A launcher's head swings from side to side on an upright axis. This piece takes the swing from a motor's crank and passes it on through a friction clutch. Heights are in mm above the head's ball line.

- Crank: axis 26 behind the swing axis, throw 4; a pin 4.4 to 4.5 across hangs down to 29.5, and the crank's arm passes at 32.6.
- Head: a 7 mm pin on the swing axis, and a friction shoulder at 25.5, radius 4.2 to 6.
- Housing: a 12.3 bore in a wall from 25.7 to 29.0. This piece is the head's upper journal there.
- Clutch: a steel disc spring, 14 across, presses down at 32.3 with 240 N. It must slip at about 0.5 N m.
- Motion: 8.85° each way, up to 20 sweeps a minute, without grease.
- 10,000 a year.

Everything that touches this lever slides on it: crank pin, housing, clutch shoulder and spring. Acetal runs dry against all of them, and at this volume it is moulded in one piece.

The hub is 11.9 mm across and goes down 3.8 mm through the housing's wall to the shoulder. With the spring's rim on top, the clutch slips at about 240 × 0.17 × (5.2 + 7.0 mm) = 0.5 N m, as long as the spring turns with the pin. The hub's end carries 240 N on 51 mm², or 4.7 MPa.

The arm is 3 mm thick, so it fits between the wall and the crank's arm with 0.3 mm to spare on each side. It is 16 mm wide, which gives the 14 mm spring a full seat. The slot is 4.7 mm wide and runs 4.5 mm each way from its middle, 0.5 mm more than the crank's throw. At the slip torque the pin presses with 0.5 / 0.022 = 23 N.

The part in CadQuery (millimetres):

```python
"""Pan lever. Its hub is the upper pan journal. The disc spring presses the hub's end on the head's shoulder."""

import math
import cadquery as cq

DRAFT, RIB_DRAFT = 1, 0.6
WINDOW = 25.5
CRANK_APART, CRANK_R, CRANK_PIN = 26, 4, 4.4
LEVER_Z, LEVER_T, LEVER_W, LEVER_HUB, CLUTCH_PIN = 29.3, 3, 16, 12, 7  # heights are above the head's ball line


def pin(x, y, root, tip, d, angle=RIB_DRAFT):
    """A boss, or the core of a hole: d across at its tip, wider at its root."""
    high = abs(tip - root)
    return cq.Solid.makeCone(
        d / 2 + high * math.tan(math.radians(angle)),
        d / 2,
        high,
        cq.Vector(x, y, root),
        cq.Vector(0, 0, tip - root),
    )


def lever_skin():
    x0, x1 = -CRANK_APART - CRANK_R - 6.5, LEVER_W / 2
    outline = cq.Sketch().rect(x1 - x0, LEVER_W).vertices().fillet(LEVER_W / 2 - 0.5).reset()
    return (
        cq.Workplane("XY", origin=((x0 + x1) / 2, 0, LEVER_Z))
        .placeSketch(outline)
        .extrude(LEVER_T, taper=DRAFT)
    )


crank_slot = (
    cq.Workplane("XY", origin=(-CRANK_APART, 0, LEVER_Z))
    .slot2D(2 * CRANK_R + 1 + CRANK_PIN + 0.3, CRANK_PIN + 0.3)
    .extrude(LEVER_T)
)

result = (
    lever_skin()
    .union(pin(0, 0, LEVER_Z, WINDOW, LEVER_HUB - 0.08))
    .cut(crank_slot)
    .cut(pin(0, 0, WINDOW, LEVER_Z + LEVER_T, CLUTCH_PIN + 0.2, 0.5))
    .cut(pin(0, 0, WINDOW, WINDOW + 0.8, CLUTCH_PIN + 0.2, 45))
)
```
